Each foot of a toy robot hides a gearbox of two halves; this half takes the parts first, and 400,000 are needed a year. Places are (back, up) in mm from the floor under the knee; depths are from the joint plane into this half. A motor 20 × 15 × 25 stands upright at 7.0 back, its front at 49.1 up, with a 6 mm nose, a 10 mm tail boss and a terminal 7.5 mm to each side of its axis. Gears run on 2 × 14 pins at (7.0, 34.3), (8.8, 24.4) and (13.8, 15.8), their faces at depths 4.5, 1.4 and −1.1. A 2.5 mm axle turns at (22, 11), with a wheel from 9.4 deep. The leg's 2.8 mm pegs enter at (−0.5, 19), (7, 66) and (20, 43), with shoulders 8.95 deep. Two 2.3 × 8 tapping screws come through the other half at (1.6, 11.4) and (20.6, 31). A stalled wheel puts 10.6 N on the axle at its gear, mostly in the other half, and 6.4 N at the tyre that is held.

The gears only mesh well if one piece places the motor and all four axes, so the case is one ABS moulding with 1.3 mm walls.

It is 7.6 mm deep inside, which leaves the 15 mm motor 0.1 mm on each side. A cross wall with a half-round seat holds the nose, and the top wall holds the tail.

Bosses of 4 mm carry the pins and rise to within 0.05 to 0.2 mm of the gears, so they also set the end play. The lowest one crosses the joint plane, because its gear lies beyond it.

The axle runs straight in the plastic, in a 2.65 mm bore 2.6 mm long. This side takes about 2 N from the gear and, if only its own wheel is held, 8 N from the tyre: at most 10 N, or 1.6 MPa, which ABS bears easily, so no bought bearing is needed. Its boss ends 0.2 mm short of the wheel. Two screw bosses take the other half. Corners of 0.65 mm inside and 1.95 outside keep the wall even.

CAD program (CadQuery, mm):

```python
"""Gearbox case."""

import math
import cadquery as cq

WALL = 1.6
RIB = 1.2
CORNER_R, ROOT_R = WALL / 2, WALL / 4  # inside corners between walls; roots of bosses and ribs
DRAFT = 0.6
SHUT_OFF = 3
PLAY = 0.2
LEAD_IN = 0.3
FAR = 40  # past any skin
PILOT_D, PILOT_L = 1.9, 10.5  # the pilot hole narrows to 1.7
BOSS_D, SOCKET_DEPTH = 5, 1


def around(r, degrees, centre=(0, 0)):
    return centre[0] + r * math.cos(math.radians(degrees)), centre[1] + r * math.sin(math.radians(degrees))


MODULE = 0.5
PINION_TEETH = 10
WHEEL_TEETH = 30
OUTPUT_TEETH = 28
PIN_D = 2
PIN_L = 14
AXLE_D = 2.5
AXLE_BOSS_D = 5
WHEEL_D = 22
WHEEL_Z = 9.4
AXLE_AT, MESH_ANGLES = (22, WHEEL_D / 2), (150, 120, 100)  # from the axle to each next pin
THIRD_AT = around(MODULE * (OUTPUT_TEETH + PINION_TEETH) / 2, MESH_ANGLES[0], AXLE_AT)
SECOND_AT = around(MODULE * (WHEEL_TEETH + PINION_TEETH) / 2, MESH_ANGLES[1], THIRD_AT)
CROWN_AT = around(MODULE * (WHEEL_TEETH + PINION_TEETH) / 2, MESH_ANGLES[2], SECOND_AT)
SECOND_Z = 1.4
THIRD_Z = -1.1
CROWN_Z, CROWN_FLOAT = (-0.9, 2.15, 3.3, 4.5), 0.05  # pinion's end, tips, roots, back; the gap at its back
MOTOR_SIZE = (20, 15, 25)
MOTOR_NOSE = (6, 1.6)
MOTOR_TAIL = (10, 2)
MOTOR_SHAFT_L = 9.5
TERMINAL_X = 7.5
PINION_END_R = 5.3
MOTOR_X, MOTOR_Y = CROWN_AT[0], CROWN_AT[1] + PINION_END_R + MOTOR_SHAFT_L
BOX_WALL, BOX_HALF, BOX_CORNER_R = 1.3, 7.6, 0.65
BOX_SIDE, BOX_TOP = MOTOR_SIZE[0] / 2 + 0.15 + BOX_WALL, MOTOR_Y + MOTOR_SIZE[2] + 0.2 + BOX_WALL
BOX = ((MOTOR_X - BOX_SIDE, 5.3, 2.5), (13, 5.3, 1), (18, 1.8, 4), (26.2, 1.8, 4), (31.3, 7, 4), (31.3, 15, 4), (24.6, 25, 1), (24.6, 45, 2.5), (MOTOR_X + BOX_SIDE, 49, 0.7), (MOTOR_X + BOX_SIDE, BOX_TOP, 2.2), (MOTOR_X - BOX_SIDE, BOX_TOP, 2.2))
BOX_SCREWS, BOX_PEGS, BOX_PEG_D = ((1.6, 11.4, -1.9), (20.6, 31, -1.9)), ((-0.5, 19), (7, 66), (20, 43)), 2.8


def tan(degrees):
    return math.tan(math.radians(degrees))


def oblong(x0, x1, y0, y1, r=0):
    return (x0, y0, r), (x1, y0, r), (x1, y1, r), (x0, y1, r)


def contour(corners, z=0, grow=0):
    """A wire at height z through counterclockwise corners (x, y, radius), moved outward by grow."""
    points = [cq.Vector(x, y, z) for x, y, _ in corners]
    runs = []
    for before, point, after, (_, _, r) in zip(points[-1:] + points, points, points[1:] + points[:1], corners):
        a, b = (point - before).normalized(), (after - point).normalized()
        point = point + cq.Vector(a.y + b.y, -a.x - b.x, 0) * (grow / (1 + a.dot(b)))
        if r:
            r = max(r + grow * math.copysign(1, a.cross(b).z), 0.2)
            half = a.getAngle(b) / 2
            reach = r * math.tan(half)
            middle = point + (b - a).normalized() * (r * (1 / math.cos(half) - 1))
            runs.append((point - a * reach, middle, point + b * reach))
        else:
            runs.append((point,))
    edges = []
    for run, following in zip(runs, runs[1:] + runs[:1]):
        if len(run) > 1:
            edges.append(cq.Edge.makeThreePointArc(*run))
        edges.append(cq.Edge.makeLine(run[-1], following[0]))
    return cq.Wire.assembleEdges(edges)


def drafted(corners, z0, z1, grow=0, draft=DRAFT):
    """An outline drawn from z0 to z1; it narrows by the draft on the way, or widens if that is negative."""
    return cq.Solid.makeLoft([contour(corners, z0, grow), contour(corners, z1, grow - abs(z1 - z0) * tan(draft))], True)


def post(at, d, z0, z1, draft=DRAFT):
    """A round boss or hole that is d across at z0 and widens by the draft toward z1."""
    plane = cq.Plane(origin=(at[0], at[1], z0), xDir=(0.6, 0.8, 0), normal=(0, 0, z1 - z0))
    length = abs(z1 - z0)
    return cq.Solid.makeCone(d / 2, d / 2 + length * tan(draft), length).moved(cq.Location(plane))


def lead_in(at, d, mouth, inward):
    """The chamfer at the mouth of a hole that is d across and runs from there along Z by the sign of inward."""
    return post(at, d - 0.2, mouth + inward * (LEAD_IN + 0.1), mouth - inward * 0.02, 45)


def tie(at, width):
    """A rib from a boss to the wall on its +X side."""
    return drafted(oblong(at[0], at[0] + 8, at[1] - width / 2, at[1] + width / 2), 0, FAR, draft=-DRAFT)


def gear_stack():
    """Each pin's place, and the Z of the boss at the back of its gear."""
    return (CROWN_AT, CROWN_Z[-1] + CROWN_FLOAT), (SECOND_AT, SECOND_Z + PLAY), (THIRD_AT, THIRD_Z + PLAY)


def gearbox_form(inset=0):
    return cq.Workplane(obj=drafted(BOX, 0, BOX_HALF + BOX_WALL - inset, -inset))


def motor_seat(d, y):
    plane = cq.Plane(origin=(MOTOR_X, y - 2, 0), xDir=(0, 0, -1), normal=(0, 1, 0))
    return cq.Workplane(plane).circle((d + 0.1) / 2).extrude(3)


outside = BOX_HALF + BOX_WALL

# The rooms for the gears and the motor, with a rib between them
rib_y = MOTOR_Y - 0.1 - RIB
hollow = (
    gearbox_form(BOX_WALL)
    .cut(drafted(oblong(-10, 30, rib_y, rib_y + RIB), outside, 0, 0.05))
    .edges(cq.selectors.BoxSelector((-10, rib_y - 0.03, 1), (30, rib_y + RIB + 0.03, BOX_HALF - 1)))
    .fillet(CORNER_R)
    .faces(">Z")
    .edges()
    .fillet(BOX_CORNER_R)
)

# Bosses of the pins and the axle
for at, z in gear_stack():
    hollow = hollow.cut(post(at, 2 * PIN_D, z, outside))
hollow = hollow.cut(post(AXLE_AT, AXLE_BOSS_D, BOX_HALF - 1, outside))
hollow = (
    hollow.faces(">Z")
    .edges("%CIRCLE")
    .filter(lambda e: e.Length() > math.pi * 2 * PIN_D)
    .fillet(ROOT_R)
)

# Screw bosses
hollow = hollow.cut(tie(BOX_SCREWS[1], 3.6))
for s in BOX_SCREWS:
    hollow = hollow.cut(post(s, BOSS_D, s[2] - SOCKET_DEPTH, FAR))

box = (
    gearbox_form()
    .faces(">Z")
    .edges()
    .fillet(BOX_CORNER_R + BOX_WALL)
    .union(post(AXLE_AT, AXLE_BOSS_D, WHEEL_Z - PLAY, outside))
    .cut(hollow)
)

# Seats of the motor's nose and tail, and notches for its terminals
box = (
    box.cut(motor_seat(MOTOR_NOSE[0], MOTOR_Y))
    .cut(motor_seat(MOTOR_TAIL[0], BOX_TOP))
    .cut(drafted(oblong(MOTOR_X - TERMINAL_X - 1, MOTOR_X + TERMINAL_X + 1, BOX_TOP - 2, BOX_TOP + 1), 0, 1.8, draft=SHUT_OFF))
)

# The ends of the bosses that reach into the other half
for s in BOX_SCREWS:
    box = box.union(post(s, BOSS_D, s[2] - SOCKET_DEPTH, 0))
box = box.union(post(THIRD_AT, 2 * PIN_D, THIRD_Z + PLAY, 0))

# Holes for the pins, the axle, the pegs and the screws
for at, _ in gear_stack():
    box = box.cut(post(at, PIN_D + 0.01, PIN_L / 2 + PLAY, -BOX_HALF))
box = (
    box.cut(lead_in(AXLE_AT, AXLE_D + 0.15, BOX_HALF - 1, 1))
    .cut(cq.Workplane("XY").center(*AXLE_AT).circle((AXLE_D + 0.15) / 2).extrude(FAR))
    .cut(cq.Workplane("XY").workplane(offset=5).pushPoints(BOX_PEGS).circle((BOX_PEG_D + 0.15) / 2).extrude(FAR))
)
for s in BOX_SCREWS:
    tip = s[2] - SOCKET_DEPTH
    box = box.cut(post(s, PILOT_D, tip, tip + PILOT_L, -DRAFT))

result = box
```
